An immersion coolant pump must start when the tank is low and its lowest impeller is still dry. This part turns with the shaft and lifts coolant to that impeller. Heights count from the tank lid's top face.

- Coolant surface at the start: −150 mm. The impeller's vanes begin at −145 mm.
- It works in a fixed tube of 41 mm bore, from −170 to −153 mm.
- Shaft: 12 mm, with two opposite grooves 4 mm wide, whose floors are 4.5 mm from the axis. The grooves drive this part.
- A spacer 16 mm across ends at −165.5 mm. This part is clamped against it by a second spacer of the same diameter from below.
- Rotation: 3,450 rpm, counter-clockwise seen from above.
- Flow once running: 6 m³/h, all of it through the tube.
- 10,000 a year, in coolant of up to 90 °C.

One piece of 1 mm 304 sheet does the lifting. A die blanks the disc with its bore, and a multi-slide then bends four blades upward. That is cheap at 10,000 a year and needs no weld.

- **Blades:** each trails from a flat spoke 5 mm wide and rises at 25°, so the turning shaft drives liquid upward. A 2 mm slit frees it from the hub for bending.
- **Lift:** at 15 mm radius the blades advance π × 30 × tan 25° = 44 mm a turn, or 2.5 m/s before slip. The flow needs 1.5 m/s in the tube round the 16 mm spacer.
- **Height:** about 7.8 mm, from −166.5 mm up. The starting surface covers the blades by almost 9 mm.
- **Diameter:** 39 mm, which leaves 1 mm a side in the tube.
- **Hub:** 17 mm across, so the spacers clamp it over their full faces. Two tongues 3.9 mm wide in the 12.1 mm bore engage the shaft's grooves.

The model, in CadQuery:

```python
"""Priming screw. Lifts the liquid through the priming tube to the first impeller when the tank is low.

Z points up the shaft; z = 0 is the hub's underside, 166.5 mm below the tank lid's top face.
"""

from math import radians
import cadquery as cq

SHEET = 1
SPACER_BORE = 12.1
PRIMER_D, PRIMER_HUB, PRIMER_BLADES, PRIMER_ANGLE, PRIMER_SPOKE, PRIMER_SLIT = 39, 17, 4, 25, 5, 2
SPLINE_ANGLES = (90, 270)
SPLINE_W = 4
SPLINE_ROOT = 4.5


def splined_bore():
    bore = cq.Workplane("XY").circle(SPACER_BORE / 2).extrude(SHEET)
    spline = (
        cq.Workplane("XY")
        .box(SPLINE_W, SPLINE_W - 0.1, SHEET, centered=(False, True, False))
        .translate((SPLINE_ROOT + 0.1, 0, 0))
    )
    for a in SPLINE_ANGLES:
        bore = bore.cut(spline.rotate((0, 0, 0), (0, 0, 1), a))
    return bore


def primer_blank():
    """A disc, notched so that each blade trails from a spoke."""
    blank = cq.Workplane("XY").circle(PRIMER_D / 2).extrude(SHEET)
    notch = (
        cq.Workplane("XY")
        .box(PRIMER_HUB / 2 + PRIMER_SLIT - PRIMER_SPOKE, PRIMER_D, SHEET, centered=False)
        .translate((PRIMER_SPOKE, SHEET - PRIMER_D, 0))
    )
    for i in range(PRIMER_BLADES):
        blank = blank.cut(notch.rotate((0, 0, 0), (0, 0, 1), i * 360 / PRIMER_BLADES))
    return blank.union(cq.Workplane("XY").circle(PRIMER_HUB / 2).extrude(SHEET))


PRIMER_BEND = radians(PRIMER_ANGLE) * 1.5 * SHEET  # its length in the flat

root = PRIMER_HUB / 2 + PRIMER_SLIT
pivot = (0, 0, 2 * SHEET), (-1, 0, 2 * SHEET)
corner = (
    cq.Workplane("XY")
    .box(PRIMER_D / 2, PRIMER_D / 2, SHEET, centered=False)
    .translate((root, -PRIMER_D / 2, 0))
)
flap = (
    cq.Workplane("XY")
    .center(0, PRIMER_BEND)
    .circle(PRIMER_D / 2)
    .extrude(SHEET)
    .intersect(corner)
)
blade = (
    cq.Workplane("XZ")
    .moveTo(root, 0)
    .rect(PRIMER_D / 2 - root, SHEET, centered=False)
    .revolve(PRIMER_ANGLE, (0, 2 * SHEET, 0), (-1, 2 * SHEET, 0))
    .union(flap.rotate(*pivot, PRIMER_ANGLE))
)

screw = primer_blank().cut(splined_bore())
for i in range(PRIMER_BLADES):
    screw = screw.cut(corner.rotate((0, 0, 0), (0, 0, 1), i * 360 / PRIMER_BLADES))
for i in range(PRIMER_BLADES):
    screw = screw.union(blade.rotate((0, 0, 0), (0, 0, 1), i * 360 / PRIMER_BLADES))

result = screw
```
